A cable box that hangs on its sleeve beside the wrist needs a lower half that carries a circuit board and grips one half of a 13 mm braided sleeve, into whose end a split rubber bush is pushed round the leads, 12 mm outside and 6.5 mm in the bore, with a 14.5 mm flange inside the box; 20 are needed a year, for dry rooms and the odd tug on the cable. Take the joint plane and the middle of the outer face of the wall on the sleeve's side as datum, with y away from the sleeve: the board is 1.6 mm thick, 46 mm wide from y 10.5 and 39 mm wide from y 29 to 39.6, has its underside 6.6 mm below the joint, and is held by M3 screws at x ±16.65, y 30.5. A 15-way D-sub plug stands on its far edge, centred 6.25 mm above its top face, and the upper half is joined by M2 screws at (±9.8, −4) and (±22.5, 36).

The board comes with its plug soldered on, so it can't be threaded through a closed wall. The joint plane cuts the plug's window, and board and plug drop in from above.

At 20 a year the tray is printed in PA12 powder, with 1.2 mm walls, 51 × 42 mm outside and 10.5 mm deep. Each M3 screw gets a 7 mm boss with a 4 mm hole for a brass insert, right beside the plug, where plugging forces arrive. Two ledges along the side walls carry the board's other end.

The sleeve lies in a neck 26 mm wide and 8 mm long. Its bore is 12.5 mm for the 13 mm braid, so the closed halves squeeze braid and bush onto the leads. An empty braid would only give way. The bush's flange is wider than the bore and lies behind the wall, so a tug can't draw it out. Inserts for two screws sit right beside the bore, where the clamping is needed.

The far screws pass through from below, in 2.4 mm holes with seats for their heads. They stand in the corners that the narrower end of the board leaves free.

CAD program (build123d, mm):

```python
"""Box tray."""

import functools
from math import asin, atan2, cos, degrees, hypot, pi, sin
from build123d import *

MAIN_D = 13
SQUEEZE = 0.5
BOX_W, BOX_L, BOX_H, BOX_WALL, BOX_R, NECK_W, NECK_L = 51, 42, 21, 1.2, 2.4, 26, 8
NECK_SCREWS, END_SCREWS, BOX_SEAT = [(-9.8, -4), (9.8, -4)], [(-22.5, 36), (22.5, 36)], 9
HUB_Z, HUB_T, HUB_Y, HUB_W = -6.6, 1.6, (10.5, 39.6), (46, 39)
DSUB_HOLES = 33.3
DSUB_SETBACK = 9.12
SERVO_ROW = 19
INSERT_D = 3
INSERT_DEPTH = 5
WIDE_CLEAR = 2.4                                # ISO 273 medium for M2, for the far screws
X, Y, Z = Vector(1, 0, 0), Vector(0, 1, 0), Vector(0, 0, 1)
CUT = Mode.SUBTRACT
UPRIGHT = (Align.CENTER, Align.CENTER, Align.MIN)
SIDE_VIEW = Plane(origin=(0, 0, 0), x_dir=X, z_dir=-Y)      # sketch in x and z
DSUB_SCREWS = [(s * DSUB_HOLES / 2, HUB_Y[1] - DSUB_SETBACK) for s in (-1, 1)]


def course(circles, closed=True):
    """Tangents and arcs round circles (x, y, r), which lie to the left of the way, or to the right if r is negative.
    Each item is (start, end, centre, turn); a straight has no centre."""
    tangents = []
    for (x0, y0, r0), (x1, y1, r1) in zip(circles, [*circles[1:], *circles[:closed]]):
        a = atan2(y1 - y0, x1 - x0) - asin((r1 - r0) / hypot(x1 - x0, y1 - y0))
        tangents.append(((x0 + r0 * sin(a), y0 - r0 * cos(a)), (x1 + r1 * sin(a), y1 - r1 * cos(a)), a, (x1, y1, r1)))
    items = []
    for (start, end, a, (x, y, r)), after in zip(tangents, [*tangents[1:], tangents[0] if closed else None]):
        items.append((start, end, None, 0))
        if after and r:
            items.append((end, after[0], (x, y), (after[2] - a) % (2 * pi) if r > 0 else -((a - after[2]) % (2 * pi))))
    return items


def edges_of(items):
    return [Edge.make_line(a, b) if not c else
            Edge.make_three_point_arc(a, Vector(c) + (Vector(a) - Vector(c)).rotate(Axis.Z, degrees(turn) / 2), b) for a, b, c, turn in items]


def round_circles(circles):
    """The face inside a string laid anticlockwise round the circles."""
    return Face(Wire(edges_of(course(circles))))


def corner_circles(corners):
    """The circles that round the corners (x, y, radius) of an anticlockwise polygon."""
    circles = []
    for before, (x, y, r), after in zip([corners[-1], *corners], corners, [*corners[1:], corners[0]]):
        a, b = atan2(y - before[1], x - before[0]), atan2(after[1] - y, after[0] - x)
        r *= 1 if sin(b - a) > 0 else -1
        circles.append((x - r * (sin(a) + sin(b)) / (1 + cos(b - a)), y + r * (cos(a) + cos(b)) / (1 + cos(b - a)), r))
    return circles


def rounded(*corners):
    return round_circles(corner_circles(corners))


def oblong(xs, ys, r=0):
    return [(xs[0], ys[0], r), (xs[1], ys[0], r), (xs[1], ys[1], r), (xs[0], ys[1], r)]


def pad(sketch, span, plane=Plane.XY, mode=Mode.ADD):
    """Extrudes a sketch between two levels over a plane; over SIDE_VIEW the levels are values of y."""
    low, high = (-span[1], -span[0]) if plane is SIDE_VIEW else span
    extrude(plane.offset(low).location * sketch, high - low, dir=plane.z_dir, mode=mode)


def block(xs, ys, zs, r=0, mode=Mode.ADD):
    pad(rounded(*oblong(xs, ys, r)), zs, mode=mode)


def boss(at, along, d, length, mode=Mode.ADD):
    with Locations(Plane(origin=at, z_dir=along)):
        Cylinder(d / 2, length, align=UPRIGHT, mode=mode)


def hole(at, along, d, depth):
    boss(at, along, d, depth, CUT)


def insert_hole(at, along, depth=INSERT_DEPTH):
    hole(at, along, INSERT_D, depth)


def level(part, axis, end):
    return part.edges().group_by(axis)[end]


DSUB_Z = HUB_Z + HUB_T + 6.25


@functools.cache
def box_shell():
    """Both halves as one hollow body, with the sleeve's neck and the plug's window."""
    w, h = BOX_W / 2, BOX_H / 2
    with BuildPart() as part:
        pad(rounded((-w, 0, 3), (-NECK_W / 2, 0, 2), (-NECK_W / 2, -NECK_L, 2.5), (NECK_W / 2, -NECK_L, 2.5), (NECK_W / 2, 0, 2), (w, 0, 3), (w, BOX_L, 3), (-w, BOX_L, 3)), (-h, h))
        fillet(level(part, Axis.Z, 0) + level(part, Axis.Z, -1), BOX_R)
        with BuildPart(mode=CUT) as room:
            block((BOX_WALL - w, w - BOX_WALL), (BOX_WALL, BOX_L - BOX_WALL), (BOX_WALL - h, h - BOX_WALL), 3 - BOX_WALL)
            fillet(level(room, Axis.Z, 0) + level(room, Axis.Z, -1), BOX_R - BOX_WALL)
            for x, y in END_SCREWS:
                hole((x, y, -h), Z, 5.4, BOX_H)
        hole((0, -NECK_L, 0), Y, MAIN_D - SQUEEZE, NECK_L + BOX_WALL)
        for half, height in ((13.4, 4.7), (19.7, 2.9)):                                                          # the plug's shell, its screw locks
            block((-half, half), (BOX_L - BOX_WALL, BOX_L), (DSUB_Z - height, DSUB_Z + height), mode=CUT)
    return part.part


def box_screws(through, tapped, side):
    for x, y in through:
        hole((x, y, 0), Z * side, WIDE_CLEAR, BOX_H)
        hole((x, y, side * BOX_SEAT), Z * side, 4.3, BOX_H)
    for x, y in tapped:
        insert_hole((x, y, 0), Z * side)


with BuildPart() as part:
    add(box_shell())
    split(bisect_by=Plane.XY, keep=Keep.BOTTOM)
    for x, y in DSUB_SCREWS:
        boss((x, y, HUB_Z), -Z, 7, 3)
        hole((x, y, HUB_Z), -Z, 4, BOX_H)
    for s in (-1, 1):
        block(sorted((s * (HUB_W[0] / 2 - 1), s * (BOX_W / 2 - 1))), (HUB_Y[0], SERVO_ROW + 3), (1.1 - BOX_H / 2, HUB_Z))
    box_screws(END_SCREWS, NECK_SCREWS, -1)

result = part.part
```
